- What it does: turns a screw's rotation into the travel of a slide, dry, in dust, at 10 to 40 °C.
- Screw: stainless, rolled, Tr12x3, single start, right hand.
- Datum: middle of the nut on the screw's axis.
- It is shut between two plates. Around the middle their pocket is 12.08 mm long, 34 wide and 17.4 high, with 2.5 mm corner radii. Along the axis a second pocket is 42 mm long, 17 wide and 17.4 high.
- It must not turn, but must float a little across the axis, because screw and guide are never quite in line.
- Thrust: 750 N at 15 mm/s for a tenth of the time; 3,000 N at a stall.
- Play along the axis, thread and pocket together: 0.25 mm at most.
- 600 a year, each a wearing part to be replaced.

Wear on dry flanks governs the length. At 36 mm there are eleven full turns, 540 mm² of flank, and 750 N gives 1.4 MPa. The flanks slide at 11 times the feed, so 15 mm/s makes 0.23 MPa·m/s. I allow 0.3 for acetal in a bearing grade at this duty.

A flange 28 mm across and 12 mm long in the middle takes the thrust on about 140 mm², 5.4 MPa at 750 N. Two flats, 17 mm apart, stop it turning. The sleeves are 16 mm across, which leaves 0.5 mm of float to each side; the flats leave 0.2 mm up and down.

The thread has 0.12 mm of backlash, so that a warm nut doesn't seize. With 0.08 mm in the pocket the total is 0.20 mm.

For 600 a year I turn it from bar instead of paying for a threaded mould. Thread and both flange faces are cut in one chucking, so the thrust faces stand square to the screw.

CAD program (CadQuery, mm):

```python
"""Lead nut. z runs along the screw, x points up."""

import math
import cadquery as cq

LEAD_IN = 0.5
LEAD = 3
FLANK = 15
SCREW_D = 12
PITCH_D = 10.5
NUT_BORE, NUT_ROOT, NUT_MOUTH = 9, 12.5, 13
BACKLASH = 0.12  # the nut may run 40 K warm before its growth takes this up
NUT_L, NUT_SLEEVE_D = 3 * SCREW_D, 16  # eleven full turns, 540 mm2 of flank
NUT_D, NUT_FLANGE_L, NUT_FLATS = 28, 12, 17  # the flange in its middle takes thrust and torque


def tan(degrees):
    return math.tan(math.radians(degrees))


def thread_groove(floor_d, mouth_d, width):
    """One turn of a trapezoidal groove that is this wide at the pitch diameter."""
    floor = width / 2 - abs(floor_d - PITCH_D) / 2 * tan(FLANK)
    mouth = width / 2 + abs(mouth_d - PITCH_D) / 2 * tan(FLANK)
    helix = cq.Wire.makeHelix(LEAD, LEAD, PITCH_D / 2)
    return (
        cq.Workplane("XZ")
        .polyline([(floor_d / 2, -floor), (mouth_d / 2, -mouth), (mouth_d / 2, mouth), (floor_d / 2, floor)])
        .close()
        .sweep(cq.Workplane(obj=helix), isFrenet=True)
    )


def turns(z0, z1, phase):
    """A place for each turn of a thread from z0 to z1."""
    return [(0, 0, phase + k * LEAD) for k in range(math.floor((z0 - phase) / LEAD) - 1, math.ceil((z1 - phase) / LEAD) + 1)]


def nut_mouth(end):
    """The 45 degree lead-in of an inside thread, a little wider than its root."""
    r = NUT_MOUTH / 2
    return cq.Workplane(obj=cq.Solid.makeCone(0, r, r, pnt=(0, 0, end * (NUT_L / 2 - r)), dir=(0, 0, end)))


nut = (
    cq.Workplane("XY")
    .cylinder(NUT_FLANGE_L, NUT_D / 2)
    .edges("%CIRCLE")
    .chamfer(LEAD_IN)
    .union(cq.Workplane("XY").cylinder(NUT_L, NUT_SLEEVE_D / 2))
    .cut(cq.Workplane("XY").cylinder(NUT_L, NUT_BORE / 2))
)

groove = thread_groove(NUT_ROOT, NUT_BORE - LEAD_IN, LEAD / 2 + BACKLASH)
grooves = [groove.translate(place).val() for place in turns(-NUT_L / 2, NUT_L / 2, LEAD / 2)]
nut = cq.Workplane(obj=nut.val().cut(*grooves).clean())

for end in (1, -1):
    nut = nut.cut(nut_mouth(end))

nut = nut.intersect(cq.Workplane("XY").box(NUT_FLATS, 2 * NUT_D, 2 * NUT_L))

result = nut
```
